This cover encloses both flanks, both rear facets and the back of a robot's base, 440 wide and 460 mm long, with 127 mm facets that take 90 mm off both sides of each corner. It goes on from the rear over a chassis whose floor plate starts 72 mm above the floor and whose top plate ends at 269. The top plate has M4 threads 11 mm inside the skin: on the flanks 118 mm either side of mid-length, on the facets 38 mm either side of their middles. Six screws, heads 7 mm wide, enter the floor plate from below afterwards, also 11 mm inside the skin: on each flank 118 mm ahead of mid-length and 110 mm behind it, at the back 60 mm either side of the middle. A tray on the top plate comes within 13 mm of the rear wall. A drawer 208 mm wide comes out at the back, from 78 mm up, behind a 250 × 176 mm door. A switch and a keyed control need 22 mm holes in the facets, and each flank a pair of 16 mm sensors. A scanner's slot, 205 to 232 mm high, runs 10 mm onto each flank. 200 a year.

I fold all five walls from one 1.2 mm steel sheet, with four 45 degree bends and no seam in sight. Return flanges at top and bottom stiffen it and hold it to the chassis.

Inside, the flanges are 198 mm apart over a 197 mm chassis, so the cover slides on with 1 mm of play. It hangs from the top plate by eight screws. The lower flanges only locate it: slots of 11 × 7.6 mm take the heads of the six screws, which are driven into the floor plate once the cover is on. Flanges are 19 mm wide, but the upper one at the rear is cut to 10 to clear the tray.

The rear opening is 216 × 168 mm and starts half a millimetre below the drawer. Four clinch nuts round it take the door. The control's hole has two flats, which stop it from turning. Black powder covers all but the screw seats, which stay bare for the earth bond.

The part in FreeCAD (millimetres):

```python
"""Base cover. Both flanks and the back of the base."""

import math
import FreeCAD as App
import Part
from FreeCAD import Vector

WIDTH, LENGTH, FACET = 440, 460, 90
FRONT, FRONT_RIGHT, RIGHT, REAR_RIGHT, REAR, REAR_LEFT, LEFT, FRONT_LEFT = range(8)
FLANKS = (LEFT, RIGHT)
REAR_FACETS = (REAR_LEFT, REAR_RIGHT)
SKIN = 1.2
LIP, LIP_HOLE, SEAM = 19, 11, 0.6  # return flanges of the covers, their screw line, setback at a seam
TRAY_SIDE_LIP = 10
HEAD_SLOT = (11, 7.6)
COVER_PLAY = 1  # the base cover hangs from the top plate, and its lower flanges pass this far under the floor plate
CLEAR = {3: 3.4, 4: 4.5, 5: 5.5, 6: 6.6}
CLINCH = {3: (4.2, 6.3, 1.5), 4: (5.4, 7.9, 2.0), 5: (6.4, 8.7, 2.0)}  # hole, body, height
FLOOR_T = 6
TOP_T = 5
PILLAR_L = 186
Z_FLOOR = 72  # underside of the floor plate: the casters' mounting height
Z_BAY = Z_FLOOR + FLOOR_T
Z_ROOF = Z_BAY + PILLAR_L
Z_TOP = Z_ROOF + TOP_T
Z_SKIRT, Z_WAIST = Z_FLOOR - SKIN, Z_TOP + SKIN
Z_HEM = Z_SKIRT - COVER_PLAY
Z_SLOT, Z_BAND, SLOT_RUN_ON = 205, 232, 10  # the lidar looks out between these; its slot runs on into the flanks
SONAR_PITCH = 21
SONAR_D = 16
BASE_SONARS = [(LEFT, 23, 160), (FRONT_LEFT, 0, 252), (FRONT, 0, 252), (FRONT_RIGHT, 0, 252), (RIGHT, -23, 160)]
REAR_LIP_SCREWS = [(LEFT, -110), (LEFT, 118), (RIGHT, -118), (RIGHT, 110), (REAR, -60), (REAR, 60)]
FLANK_SCREWS = [(face, u) for face in FLANKS for u in (-118, 118)]
BACK_SCREWS = [(face, u) for face in REAR_FACETS for u in (-38, 38)]
MAIN_SWITCH, SWITCH_HOLES, PANEL_HOLE = (REAR_RIGHT, 0, 190), 36, 22.5
RELEASE = (REAR_LEFT, 0, 205)
RELEASE_D = 22
RELEASE_FLATS = 20
BATTERY_OPENING = (216, 168)
BATTERY_DOOR_Z = 161.5
BATTERY_DOOR_SCREWS = [(REAR, i * 117, BATTERY_DOOR_Z + k * 70) for i in (-1, 1) for k in (-1, 1)]


def octagon(width, length, corner):
    """Corners of a rectangle with four facets, anticlockwise from the front left."""
    x, y = width / 2, length / 2
    return [(corner - x, -y), (x - corner, -y), (x, corner - y), (x, y - corner), (x - corner, y), (corner - x, y), (-x, y - corner), (-x, corner - y)]


def plan():
    return [Vector(x, y, 0) for x, y in octagon(WIDTH, LENGTH, FACET)]


def wall(face, u=0.0, z=0.0, out=0.0):
    """A placement on the outside of one of the eight walls: x along it, y up, z outward."""
    a, b = (plan()[k % 8] for k in (face, face + 1))
    up = Vector(0, 0, 1)
    along = (b - a).normalize()
    outward = along.cross(up)
    origin = (a + b) * 0.5 + along * u + outward * out + up * z
    return App.Placement(origin, App.Rotation(along, up, outward, "ZXY"))


def on_wall(spots):
    return [wall(*spot) for spot in spots]


def on_lips(spots, z):
    """Places of the screws in the covers' return flanges."""
    return [App.Placement(wall(face, u, z, -LIP_HOLE).Base, App.Rotation()) for face, u in spots]


def rounded(points, radius):
    """Edges of an open polyline with its corners rounded."""
    edges = []
    start = points[0]
    for a, corner, b in zip(points, points[1:], points[2:]):
        back, on = (a - corner).normalize(), (b - corner).normalize()
        half = back.getAngle(on) / 2
        first = corner + back * (radius / math.tan(half))
        middle = corner + (back + on).normalize() * (radius / math.sin(half) - radius)
        last = corner + on * (radius / math.tan(half))
        edges.append(Part.LineSegment(start, first).toShape())
        edges.append(Part.Arc(first, middle, last).toShape())
        start = last
    edges.append(Part.LineSegment(start, points[-1]).toShape())
    return edges


def folded(points, t):
    """Section of folded sheet: the metal lies to the left of the line through the points, which turns left at each bend."""
    ways = [(b - a).normalize() for a, b in zip(points, points[1:])]
    lefts = [Vector(-w.y, w.x, 0) for w in ways]
    mitres = [lefts[0]] + [(a + b) * (1 / (1 + a.dot(b))) for a, b in zip(lefts, lefts[1:])] + [lefts[-1]]
    other = [p + m * t for p, m in zip(points, mitres)]
    edges = rounded(points, 2 * t)
    edges.append(Part.LineSegment(points[-1], other[-1]).toShape())
    edges += rounded(other[::-1], t)
    edges.append(Part.LineSegment(other[0], points[0]).toShape())
    return Part.Face(Part.Wire(edges))


def wrap(first, last):
    """Section of a cover round the walls first to last."""
    points = [plan()[k % 8] for k in range(first, first + (last - first) % 8 + 2)]
    for end, corner in ((0, 1), (-1, -2)):
        points[end] = points[end] + (points[corner] - points[end]).normalize() * SEAM
    return folded(points, SKIN)


def lip(face, z, up, width=LIP):
    """A mitred return flange of a cover, its outside at height z; up is 1 at the top and -1 at the bottom."""
    half = (plan()[face] - plan()[(face + 1) % 8]).Length / 2 - 2 * SKIN
    mitre = (LIP - 2 * SKIN) * math.tan(math.radians(22.5))
    line = [Vector(0, -up * 3 * SKIN, 0), Vector(0, 0, 0), Vector(-width, 0, 0)][::up]
    end = App.Placement(Vector(-half, 0, 0), App.Rotation(Vector(0, 1, 0), -90))
    flange = folded(line, SKIN).transformed(end.toMatrix()).extrude(Vector(2 * half, 0, 0))
    for u, way in ((-half, 1), (half, -1)):
        corners = [(u, -2 * SKIN), (u, -LIP), (u + way * mitre, -LIP), (u, -2 * SKIN)]
        triangle = Part.Face(Part.makePolygon([Vector(x, -2 * SKIN, out) for x, out in corners]))
        flange = flange.cut(triangle.extrude(Vector(0, 4 * SKIN, 0)))
    return flange.transformed(wall(face, 0, z).toMatrix())


def waist_lips(faces, up):
    return [lip(face % 8, Z_WAIST, up, width=TRAY_SIDE_LIP if face == REAR else LIP) for face in faces]


def head_slots(spots, z):
    """Slots in a cover's lower flanges: the heads of screws stand in them and locate it."""
    r = HEAD_SLOT[1] / 2
    x = HEAD_SLOT[0] / 2 - r
    outline = Part.Wire([
        Part.LineSegment(Vector(-x, 0, -r), Vector(x, 0, -r)).toShape(),
        Part.Arc(Vector(x, 0, -r), Vector(x + r, 0, 0), Vector(x, 0, r)).toShape(),
        Part.LineSegment(Vector(x, 0, r), Vector(-x, 0, r)).toShape(),
        Part.Arc(Vector(-x, 0, r), Vector(-x - r, 0, 0), Vector(-x, 0, -r)).toShape(),
    ])
    slot = Part.Face(outline).extrude(Vector(0, 2 * SKIN, 0))
    return [slot.transformed(wall(face, u, z, -LIP_HOLE).toMatrix()) for face, u in spots]


def holes(places, d):
    drill = Part.makeCylinder(d / 2, 4, Vector(0, 0, -2))
    return [drill.transformed(place.toMatrix()) for place in places]


def window(place, width, height, radius):
    """Cutter for a rectangular opening with round corners."""
    block = Part.makeBox(width, height, 4, Vector(-width / 2, -height / 2, -2))
    corners = [e for e in block.Edges if abs(e.CenterOfMass.z) < 0.01]
    return block.makeFillet(radius, corners).transformed(place.toMatrix())


RELIEF = 2.5 * SKIN  # a wall ends this far short of its flange's outside where it turns a corner
SWITCH_SCREWS = [(MAIN_SWITCH[0], MAIN_SWITCH[1] + k * SWITCH_HOLES / 2, MAIN_SWITCH[2]) for k in (-1, 1)]


def sonar_holes(spots):
    return [wall(face, u + k * SONAR_PITCH / 2, z) for face, u, z in spots for k in (-1, 1)]


cover = wrap(RIGHT, LEFT).translated(Vector(0, 0, Z_HEM + RELIEF)).extrude(Vector(0, 0, Z_WAIST - Z_HEM - 2 * RELIEF))
lips = [lip(face, Z_HEM, -1) for face in range(RIGHT, LEFT + 1)] + waist_lips(range(RIGHT, LEFT + 1), 1)
cover = cover.multiFuse(lips).removeSplitter()

cuts = head_slots(REAR_LIP_SCREWS, Z_HEM)
cuts += holes(on_lips(FLANK_SCREWS + BACK_SCREWS, Z_WAIST), CLEAR[4])
cuts += holes(sonar_holes(BASE_SONARS[::4]), SONAR_D + 0.4)
cuts.append(window(wall(REAR, 0, BATTERY_DOOR_Z), *BATTERY_OPENING, 5))
for face, way in zip(FLANKS, (1, -1)):
    cuts.append(window(wall(face, way * (LENGTH / 2 - FACET), (Z_SLOT + Z_BAND) / 2), 2 * SLOT_RUN_ON, Z_BAND - Z_SLOT, 3))

# its flats keep the brake release from turning
flats = Part.makeBox(RELEASE_FLATS + 0.5, 2 * RELEASE_D, 4, Vector(-(RELEASE_FLATS + 0.5) / 2, -RELEASE_D, -2))
release = Part.makeCylinder(PANEL_HOLE / 2, 4, Vector(0, 0, -2)).common(flats)
cuts.append(release.transformed(wall(*RELEASE).toMatrix()))

for spots, d in ((BATTERY_DOOR_SCREWS, CLINCH[4][0]), ([MAIN_SWITCH], PANEL_HOLE), (SWITCH_SCREWS, CLEAR[4])):
    cuts += holes(on_wall(spots), d)

result = cover.cut(cuts).removeSplitter()
Part.show(result)
```
